- Holds the motor-side bearing of a driven shaft, and centres the aluminium motor flange on the machine. Datum: the flange's foot, which lies on the machine's plate.
- Flange: a 44 mm bore, 20 mm deep from the foot.
- Machine plate: a 44.3 mm hole, 3 mm thick on one drive and 10 mm on the other.
- Bearing: self-aligning, 15 × 35 × 14 mm, its far face 30 mm from the foot on the machine's side.
- A 30 mm coupling hub turns inside. Its M5 set screw lies 8.5 mm from the foot on the machine's side, and is tightened before the flange is mounted.
- Radial load: about 115 N from the conveyor chain at the motor's peak torque; allow 200 N, as the other drive turns a tensioned belt.
- 400 a year, two to a machine.

A plain turned sleeve does all three jobs: it seats the bearing, centres the flange and clears the coupling. It is 6061 aluminium like the flange, so the press fit doesn't slacken as they warm.

The outside is 44.05 mm, 0.05 mm over the flange's bore. The same diameter enters the plate's 44.3 mm hole with 0.25 mm of play. The length is 50 mm: 20 mm in the flange and 30 mm beyond its foot.

The bearing seat is 34.99 mm wide and 14 mm deep, at the far end. Behind it the bore drops to 32 mm. That makes a 1.5 mm shoulder for the outer ring and leaves 1 mm round the coupling. Outside and seat are turned in one set-up, so they run true to each other. At 200 N the seat sees 200 / (35 × 14) = 0.41 MPa.

One 6 mm cross hole, 8.5 mm from the foot, lets the M5 set screw and its key through.

The part in FreeCAD (millimetres):

```python
"""Bearing cartridge."""

import FreeCAD as App
import Part
from FreeCAD import Vector

LEAD_IN, TIGHT, PRESSED = 0.5, 0.01, 0.05  # TIGHT comes off a bore that is pressed over a ground part, PRESSED goes on a turned part that is pressed in
BEARINGS = {6800: (10, 19, 5), 6001: (12, 28, 8), 6002: (15, 32, 9), 2202: (15, 35, 14), 6803: (17, 26, 5)}  # bore, outside, width
SEAT = {number: outside - TIGHT for number, (_, outside, _) in BEARINGS.items()}
GEARMOTOR_SHAFT = 32
FLANGE_T = 42
CARTRIDGE_D, CARTRIDGE_OUT, CARTRIDGE_IN = 44, 30, 20  # it stands out of the flange's foot, and pilots it
COUPLING_D = 30
COUPLING_HUB = 11
COUPLING_GAP = 13
SHAFT_END = FLANGE_T - GEARMOTOR_SHAFT - COUPLING_GAP  # of the driven shaft, from the flange's foot


width = BEARINGS[2202][2]
outer_r = (CARTRIDGE_D + PRESSED) / 2
seat_r = SEAT[2202] / 2
inner_r = (COUPLING_D + 2) / 2

# Half section of the turned piece; both ends are chamfered.
points = [
    Vector(outer_r - LEAD_IN, 0, -CARTRIDGE_OUT),
    Vector(outer_r, 0, -CARTRIDGE_OUT + LEAD_IN),
    Vector(outer_r, 0, CARTRIDGE_IN - LEAD_IN),
    Vector(outer_r - LEAD_IN, 0, CARTRIDGE_IN),
    Vector(inner_r + LEAD_IN, 0, CARTRIDGE_IN),
    Vector(inner_r, 0, CARTRIDGE_IN - LEAD_IN),
    Vector(inner_r, 0, -CARTRIDGE_OUT + width),
    Vector(seat_r, 0, -CARTRIDGE_OUT + width),
    Vector(seat_r, 0, -CARTRIDGE_OUT + LEAD_IN),
    Vector(seat_r + LEAD_IN, 0, -CARTRIDGE_OUT),
]
section = Part.Face(Part.makePolygon(points + points[:1]))
part = section.revolve(Vector(0, 0, 0), Vector(0, 0, 1), 360)

# the way to the coupling's set screw
bore = Part.makeCylinder(6 / 2, CARTRIDGE_D, Vector(0, 0, SHAFT_END - COUPLING_HUB / 2), Vector(1, 0, 0))

result = part.cut(bore)
Part.show(result)
```
